Design the right half of the base of a hand-held window vacuum. It carries the standing unit, about 1 kg when full. Datum: middle plane y = 0, table z = 0, x rearward, in mm.
- Left half: meets it at y = 0 with a lip 1.2 high, 0.2 to 1.05 from the wall's inside. Its 2.9 mm screws reach 7 past the seam at (x, z) = (-35.5, 13) and (31.5, 8).
- Housing: sits on a plane through (-16.7, 47), falling 25° rearward. At (-5.7, 41.8) a T-rail hangs from it, 22 long in y: neck 2 wide, head 7 wide, 2.1 to 4.3 below the plane.
- Water tank: above a floor through (-33.7, 29.2) that rises 12° rearward. Its forked tail, 4.8 to 7.8 above that floor, has a gap 16.4 wide and needs sideways guidance.
- Cleaner bottle: underside at z = 16; nose 44 wide, forward to x = -4.5.

Wet use; 100,000 a year.

The base needs stiffness, a clean seam and a low price, so it is injection moulded in ABS and pulled sideways. Its flat walls are 2 mm thick; the curved flank is 2.8 mm, and 1.6 mm in its sunk panel. A rebate 1.4 mm deep takes the left half's lip.

The housing's rail enters a slot 2.4 mm wide that is open at the seam. The foot therefore slides on sideways, and the rail's head holds it under the top wall. Two bosses with 2.4 mm holes take the screws' threads.

Half of a post stands on the tank's floor, 8 mm high and 8 mm from the middle plane. It leaves the fork about 0.2 mm of play on each side and takes the tank's side loads. Its front slopes back.

The draft lifts the sole by about 0.3 mm toward the side, so the base would rock on its seam. Two level ribs across the sole prevent that.

The model, in CadQuery:

```python
"""Right foot."""

import math
import cadquery as cq


def frame(x, z, lean=0):
    """A place in the middle plane, its z leaning to the rear."""
    return cq.Location((x, 0, z), (0, 1, 0), lean)


SIDE = cq.Location(cq.Plane.named("XZ"))  # side outlines are (x, z, corner radius) and rise toward the left side
WALL, DRAFT, PLAY = 2, 0.6, 0.1
LAP_H, LAP_TO = 1.2, 1.05  # the left half's lip along the middle plane: its height, and its outer face from the inside of the wall
NOSE = (0, 0), (0.025, 0.35), (0.13, 0.66), (0.32, 0.86), (0.6, 0.97), (1, 1)  # the blunt front of every section
FLOOR_SLOPE = 12
FLOOR = frame(-33.7, 29.2, -FLOOR_SLOPE)  # the floor of the tank's bay
TANK_BAY = [(-75, 20.4), (-15.6, 33, 4), (-2.7, 66, 8), (-3.2, 87, 6), (-15.8, 139.4, 3), (-75, 158.5)]
BOTTLE_BAY = [(110, 16), (110, 69), (27, 69, 7), (2, 27, 6), (12, 16, 5)]
TANK_BEVEL, BOTTLE_BEVEL, SOLE_BEVEL = (6.5, 4.2), (5, 3.4), (4.5, 2.8)  # width, depth
FOOT = ((-6, -54, -22, 36, (3, 33), (22, 26), (36, 15), (43, 2.5)),
        (20, -55, -22, 36.8, (3, 34), (22, 27), (36.5, 15.5), (43.5, 2.5)),
        (52, -55.5, -22, 36.8, (3, 34.3), (22, 28), (37, 16), (44, 2.5)))
FOOT_PANEL = [(-70, -9), (14.5, -9), (-12, 18, 4), (-35, 12, 60), (-70, 11)]
FOOT_RELIEF, FOOT_RELIEF_RUN, FOOT_PANEL_FROM = 1.2, 4, 14
FOOT_KEEL = [(-80, 70), (-80, 40), (-51.6, 0), (41, 0), (80, 57), (80, 70)]  # keeps the wall behind the sole's bevel at the seam
FOOT_SCREWS = [(-35.5, 13), (31.5, 8)]
SOLE_RIBS = (-28, 31), (10, 27.5)  # level ribs across the drafted sole: x, half length
LEVER_LEAN = 25
LEVER = frame(-12.3, 56.5, LEVER_LEAN)  # leans with the housing, whose plane on the foot is at z = SEAM in this frame
SEAM, RAIL_X = -10.5, 12.2
POST, POST_Y = [(-3.5, -6), (30, -6), (30, 8), (8.2, 8, 2.5)], 8  # stands on the bay's floor and guides the tank's fork
BOTTLE_NOSE = 22


def outline(corners, grow=0.0, z=0.0):
    """A closed wire through corners (x, y, radius), grown outward."""
    points = [cq.Vector(c[0], c[1], z) for c in corners]
    hand = math.copysign(1, sum(p.cross(q).z for p, q in zip(points, points[1:] + points[:1])))
    ends, edges = [], []
    for i, (p, corner) in enumerate(zip(points, corners)):
        a, b = (p - points[i - 1]).normalized(), (points[(i + 1) % len(points)] - p).normalized()
        p = p + cq.Vector(a.y + b.y, -a.x - b.x, 0) * (hand * grow / (1 + a.dot(b)))
        radius = max(corner[2] + math.copysign(1, hand * a.cross(b).z) * grow, 0.25) if any(corner[2:]) else 0
        run = radius * (a - b).Length / (a + b).Length
        ends.append((p - a * run, a, p + b * run))
    for (start, way, end), following in zip(ends, ends[1:] + ends[:1]):
        if start != end:
            edges.append(cq.Edge.makeTangentArc(start, way, end))
        edges.append(cq.Edge.makeLine(end, following[0]))
    return cq.Wire.assembleEdges(edges)


def prism(corners, start, end, draft=DRAFT, grow=0.0):
    """An extrusion that narrows toward its end."""
    end_grow = grow - abs(end - start) * math.tan(math.radians(draft))
    wires = [outline(corners, grow, start), outline(corners, end_grow, end)]
    return cq.Solid.makeLoft(wires, True).moved(SIDE)


def peg(at, radius, start, end, draft=DRAFT):
    """A round boss or core pin that narrows toward its end."""
    high = abs(end - start)
    return cq.Solid.makeCone(radius, radius - high * math.tan(math.radians(draft)), high,
                             cq.Vector(at[0], -start, at[1]), cq.Vector(0, start - end, 0))


def rect(x0, x1, y0, y1, radius=0):
    return [(x0, y0, radius), (x1, y0, radius), (x1, y1, radius), (x0, y1, radius)]


def hull(rows, depth=0.0):
    """A smooth body through sections, taken in by depth."""
    grid = []
    for z, front, widest, half, *tail in rows:
        side = [(front + (widest - front) * x, half * y) for x, y in NOSE] + tail
        grid.append([cq.Vector(x, y, z) for x, y in side[:0:-1]] + [cq.Vector(x, -y, z) for x, y in side])
    knots, wires = [0.0], []
    for a, b in zip(grid[0], grid[0][1:]):
        knots.append(knots[-1] + (b - a).Length)
    for k, row in enumerate(grid):
        curve, points = cq.Edge.makeSpline(row, parameters=knots), []
        for knot, p, low, high in zip(knots, row, grid[max(k - 1, 0)], grid[min(k + 1, len(grid) - 1)]):
            inward = cq.Vector(0, 0, 1).cross(curve.tangentAt(knot, mode="parameter"))
            points.append(p + inward * (depth * math.hypot(1, (high - low).dot(inward) / (high - low).z)))
        wires.append(cq.Wire.assembleEdges([cq.Edge.makeSpline(points, parameters=knots),
                                            cq.Edge.makeLine(points[-1], points[0])]))
    return cq.Solid.makeLoft(wires)


def skin(rows):
    return max(hull(rows).Faces(), key=lambda face: face.Area())


def bevel(rows, corners, width, depth):
    """The wedge that chamfers a hull where a side outline cuts through it."""
    face, tool = skin(rows), prism(corners, 0, 45, 0)
    walls = [wall for wall in tool.Faces() if abs(wall.normalAt().y) < 0.5]
    edges = []
    for edge in face.intersect(tool).Edges():
        middle = cq.Vertex.makeVertex(*edge.positionAt(0.5).toTuple())
        if min(wall.distance(middle) for wall in walls) < 0.01:
            edges.append(edge)
    path = cq.Wire.assembleEdges(edges)
    count = round(path.Length() / 4)
    points = path.positions([k / count for k in range(count + 1)])
    ways = [(points[min(k + 1, count)] - points[max(k - 1, 0)]).normalized() for k in range(count + 1)]
    normals = [face.normalAt(p).normalized() for p in points]
    hand = -1 if tool.isInside(points[5] + normals[5].cross(ways[5])) else 1
    sections = [[p + normal.cross(way) * (hand * width * a) + normal * (depth * b)
                 for a, b in ((1.25, 0.25), (-0.25, -1.25), (-0.25, 0.5))]
                for p, way, normal in zip(points, ways, normals)]
    sections = [[p - ways[0] * 4 for p in sections[0]], *sections, [p + ways[-1] * 4 for p in sections[-1]]]
    return cq.Solid.makeLoft([cq.Wire.makePolygon(section, close=True) for section in sections])


def screw_holes(screws, body):
    holes = []
    for x, z in screws:
        line = cq.Edge.makeLine(cq.Vector(x, -60, z), cq.Vector(x, 10, z))
        floor = -min(v.Y for v in line.intersect(body.val()).Vertices()) - 3.2
        holes.append(peg((x, z), 1.22, -1, min(floor, 20)))
    return holes


def bottle_window():
    return prism([(-5.2, 27.5), (-0.7, 19), (5.5, 15.7), (14, 15.7), (31, 69.3), (1, 69.3), (1, 42.2)], -2, BOTTLE_NOSE + 1.7)


def lap(room, grow, start, end):
    """The room's outline at the root of the seam's lip, grown and extruded."""
    plane = cq.Face.makePlane(400, 400, cq.Vector(0, -LAP_H, 0), cq.Vector(0, -1, 0))
    edges = list(room.val().intersect(plane).clean().Faces()[0].outerWire())
    runs = []  # points and tangents along each edge, all in one sense around the outline
    for edge, following in zip(edges, edges[1:] + edges[:1]):
        count = max(round(edge.Length() / 3), 1)
        run = [(edge.positionAt(k / count), edge.tangentAt(k / count)) for k in range(count + 1)]
        joint = following.startPoint(), following.endPoint()
        if min((run[0][0] - p).Length for p in joint) < min((run[-1][0] - p).Length for p in joint):
            run = [(p, way * -1) for p, way in reversed(run)]
        runs.append(run)
    loop = [p for run in runs for p, way in run]
    up = sum((p.cross(q) for p, q in zip(loop, loop[1:] + loop[:1])), cq.Vector(0, 0, 0)).normalized()
    ends = []
    for before, run in zip(runs[-1:] + runs, runs):
        a, (p, b) = before[-1][1], run[0]
        ends.append(p + (a + b).cross(up) * (grow / (1 + a.dot(b))))
    wire = cq.Wire.assembleEdges([
        cq.Edge.makeSpline([a, *(p + way.cross(up) * grow for p, way in run[1:-1]), b])
        for run, a, b in zip(runs, ends, ends[1:] + ends[:1])])
    return cq.Solid.extrudeLinear(wire, [], cq.Vector(0, start - end, 0)).moved(cq.Location((0, LAP_H - start, 0)))


tank_wedge = bevel(FOOT, TANK_BAY, *TANK_BEVEL)
bottle_wedge = bevel(FOOT, BOTTLE_BAY, *BOTTLE_BEVEL)


def plinth(wall=0):
    """The left half of the foot, solid; with a wall, the room inside it."""
    half = cq.Workplane(obj=hull(FOOT, 1.4 * wall)).intersect(
        prism(FOOT_KEEL if wall == WALL else rect(-80, 80, 0, 70), 0, 45, grow=-wall))
    if wall < WALL:
        panel = (
            cq.Workplane(obj=prism(FOOT_PANEL, -1, 45, 0))
            .union(bevel(FOOT, FOOT_PANEL, FOOT_RELIEF_RUN, FOOT_RELIEF + 0.1))
            .intersect(cq.Workplane("XY").box(200, 50, 80, centered=False).translate((-100, -50 - FOOT_PANEL_FROM, -20)))
            .cut(hull(FOOT, FOOT_RELIEF))
        )
        half = half.cut(panel).cut(bevel(FOOT, rect(-80, 80, -20, 0), *SOLE_BEVEL))
    return (
        half
        .cut(tank_wedge.moved(cq.Location((0.75 * wall, 0.75 * wall, -0.6 * wall))))
        .cut(bottle_wedge.moved(cq.Location((-0.7 * wall, 0.8 * wall, -0.7 * wall))))
        .cut(prism(TANK_BAY, -1, 45, -DRAFT, wall))
        .cut(prism(BOTTLE_BAY, -1, 45, -DRAFT, wall))
        .union(prism(POST, 0, POST_Y - wall, grow=-wall).moved(FLOOR))
        .cut(prism(rect(-60, 80, SEAM, 50), -1, 45, -DRAFT, wall).moved(LEVER))
    )


def foot():
    body, room = plinth(), plinth(WALL)
    room = room.union(lap(room, LAP_TO + PLAY, -1, LAP_H + 2 * PLAY))
    for at in FOOT_SCREWS:
        room = room.cut(peg(at, 3.3, 40, 0))
    part = body
    for x, half in SOLE_RIBS:
        part = part.union(prism(rect(x - 0.6, x + 0.6, 0, 1), 0, half, 0))
    part = (
        part.cut(room)
        .cut(bottle_window())
        .cut(prism(rect(RAIL_X - 1.2, RAIL_X + 1.2, SEAM - 3, SEAM + 1), -2, 22.2, 0.5).moved(LEVER))
    )
    for hole in screw_holes(FOOT_SCREWS, body):
        part = part.cut(hole)
    return part


result = foot().mirror("XZ")
```
